Datum: inner face of the front bearing plate, z toward the second stage.

- Carries the two vanes of a vacuum pump's first stage and drives the second stage, at 1,440 rpm.
- Chamber: z = 0 to 47, bore 56.00 mm, its axis 5 mm off the shaft's. The rotor must pass the bore with 0.02 mm of gap.
- Plain bearings, 20.00 mm bore: z = −12 to 0, and z = 47 to 65. The second rotor uses the latter from z = 59.
- Vanes: 5.92 mm thick, 24 mm deep, 46.88 mm long, opposite each other and sprung apart.
- The second rotor's tang, 5.92 mm thick, reaches back to z = 53.2, at right angles to these vanes.
- Lip seal for a 20 mm shaft: z = −20 to −13.
- Coupling hub: z = −78 to −53, bore 14 mm, key 5 × 5 × 20.
- Torque: 2.7 Nm running, 4.8 Nm starting.
- Oil-wetted; 4,000 a year.

Everything that runs must be round, hard-wearing and on one axis, so the rotor is one piece of 42CrMo4: turned, slotted, broached and ground. The journal under the lip seal is hardened, because the lip would wear a groove.

The body is 45.96 mm in diameter: 56 − 2 × (5 + 0.02). Its length of 46.94 mm leaves 0.06 mm of end play. Journals of 19.97 mm leave 0.03 mm for oil.

One 6 mm slot passes right through the body, so both vanes share it and their springs push one against the other. A cross slot in the end, 6 mm wide and 5 mm deep, takes the tang with room to float.

The drive end steps down to 14 mm at z = −53, a shoulder for the hub. A 3 mm taper there leads the seal's lip on. Starting torque gives 16 × 4,800 / (π × 14³) = 9 MPa, before the keyway's notch effect.

The model, in CadQuery:

```python
"""First rotor. It has no oil way: the high-vacuum stage gets only the trickle that passes its two bearings."""

import cadquery as cq

FACE = 112                                    # outer face of the front bearing plate; FACE, FIRST_AT and SHAFT_END count from the motor's face
BORE_D, OFFSET, SEAL_GAP, JOURNAL_D, SHAFT_D = 56, 5, 0.02, 20, 14
ROTOR_D = BORE_D - 2 * (OFFSET + SEAL_GAP)
FRONT_T = 12
FIRST_L = 47
FIRST_AT = FACE + FRONT_T
RUN, END_PLAY = 0.03, 0.06
VANE_SLOT = 6
SHAFT_END = 46
SLOT_JOURNAL = 10.8
TANG_DEPTH = 5
END_CHAMFER = 0.5
KEY_W = 5
KEY_L = 20
KEY_DEPTH = 3
HUB_L = 25
SEAL_JOURNAL = FIRST_AT - SHAFT_END - HUB_L


def turned(*profile):
    """A solid of revolution from (diameter, z) points."""
    points = [(d / 2, z) for d, z in profile]
    return cq.Workplane("XZ").polyline(points).close().revolve(360, (0, 0, 0), (0, 1, 0))


JOURNAL = JOURNAL_D - RUN
FIRST_BODY = FIRST_L - END_PLAY
DRIVE_END = SHAFT_END - FIRST_AT
SLOT_END = FIRST_BODY + SLOT_JOURNAL
KEY_Z = DRIVE_END + HUB_L / 2
FIRST_PROFILE = [(SHAFT_D - 1, DRIVE_END), (SHAFT_D, DRIVE_END + 0.5), (SHAFT_D, -SEAL_JOURNAL), (JOURNAL - 2, -SEAL_JOURNAL), (JOURNAL, 3 - SEAL_JOURNAL), (JOURNAL, 0),
                 (ROTOR_D, 0), (ROTOR_D, FIRST_BODY), (JOURNAL, FIRST_BODY), (JOURNAL, SLOT_END - END_CHAMFER), (JOURNAL - 2 * END_CHAMFER, SLOT_END)]


def rotor(profile, length):
    vane_slot = cq.Workplane("XY").box(BORE_D, VANE_SLOT, length, centered=(True, True, False))
    return turned((0, profile[0][1]), *profile, (0, profile[-1][1])).cut(vane_slot)


def keyway(z):
    """A closed keyway on the +y side of a 14 mm shaft."""
    return (
        cq.Workplane("XZ", origin=(0, SHAFT_D / 2 - KEY_DEPTH, z))
        .slot2D(KEY_L, KEY_W, 90)
        .extrude(-KEY_W)
    )


tang_slot = (
    cq.Workplane("XY", origin=(0, 0, SLOT_END - TANG_DEPTH))
    .box(VANE_SLOT, BORE_D, TANG_DEPTH, centered=(True, True, False))
)

result = rotor(FIRST_PROFILE, FIRST_BODY).cut(keyway(KEY_Z)).cut(tang_slot)
```
